The top of an electrodynamic exciter needs a cover against dust and fingers.

It fits over a round steel plate, 405.6 mm in diameter and 50 mm high, with twelve M5 threads evenly round its rim. Taking that plate's upper face as zero, the threads are 28 mm down. On the plate stand rings 400 mm across, together 64 mm high, and on them a circle of screw heads, up to 193 mm from the axis and 74 mm above the plate. In the middle a hub 50 mm across moves along the axis; in the hardest stop its top reaches 105 mm. Nothing may touch it.

The exciter shakes at up to 200 Hz in a room where microphones listen, so the cover must not drum. Twenty are needed a year.

At twenty a year a deep-drawing tool won't pay, while a round cover can be spun over a simple mandrel. Aluminium 5052 spins well; the wall is 2 mm.

The inside follows what lies beneath. It is 108 mm high over the hub, 3 mm clear in the hardest stop, and slopes down by 32 mm to the rim, still about 4 mm above the screw heads. This crown also stiffens the top, where a flat sheet 400 mm across would drum more easily. A small flat, 60 mm across, covers the hub.

The bore is 406.8 mm, 0.6 mm clear all round, and the skirt reaches 40 mm down the plate. Twelve screws hold it 12 mm above its edge, close enough together to keep the thin skirt from rattling. Their holes are 6.5 mm for M5, because a spun part varies a little.

The part in build123d (millimetres):

```python
"""Exciter cap, drawn on its back: z = 0 is the outside of its top, and the plate's upper face lies at z = 110.
CAP_S and CAP_SCREW_S are heights along the exciter's axis, where that face is at 650."""

import math
from build123d import *

DRILL_POINT = 0.3  # of the diameter, 118 degrees
BACK_D = 405.6
SHELL_T = 2
CAP_S, CAP_H, CAP_R, CAP_SCREWS, CAP_SCREW_S, CAP_HOLE = 610, 150, 14, 12, 622, 6.5
CAP_CROWN, CAP_FLAT = 32, 30  # the top rises to its middle, where the hub comes up
CAP_BORE = BACK_D + 1.2
DOWN = (Align.CENTER, Align.CENTER, Align.MAX)


def aim(point, way):
    """A place at point whose z points along way."""
    return Location(Plane(origin=point, z_dir=way))


def around(radius, count, start=0):
    return [(radius * math.cos(a), radius * math.sin(a)) for a in (math.radians(start + k * 360 / count) for k in range(count))]


def drilled(d, depth, places, point=True):
    """Holes that run down -z of each place, with the drill's point or a flat floor."""
    with Locations(*places):
        Cylinder(d / 2, depth, align=DOWN, mode=Mode.SUBTRACT)
        if point:
            with Locations((0, 0, -depth)):
                Cone(0, d / 2, DRILL_POINT * d, align=DOWN, mode=Mode.SUBTRACT)


def cap_line():
    """The cap's inner face, lying on its back."""
    with BuildLine() as line:
        FilletPolyline((0, SHELL_T), (CAP_FLAT, SHELL_T), (CAP_BORE / 2, SHELL_T + CAP_CROWN), (CAP_BORE / 2, CAP_H), radius=CAP_R)
    return line.wire()


def spun_wall(line):
    """The section of a spun shell: its inner face, thickened outward."""
    with BuildSketch(Plane.XZ) as wall:
        with BuildLine():
            add(line)
            offset(amount=SHELL_T, side=Side.RIGHT)
        make_face()
    return wall.sketch


outer = CAP_BORE / 2 + SHELL_T
with BuildPart() as cap:
    revolve(spun_wall(cap_line()), axis=Axis.Z)
    drilled(CAP_HOLE, 2 * SHELL_T, [aim((x, y, CAP_S + CAP_H - CAP_SCREW_S), (x, y, 0)) for x, y in around(outer, CAP_SCREWS)], point=False)

result = cap.part
```
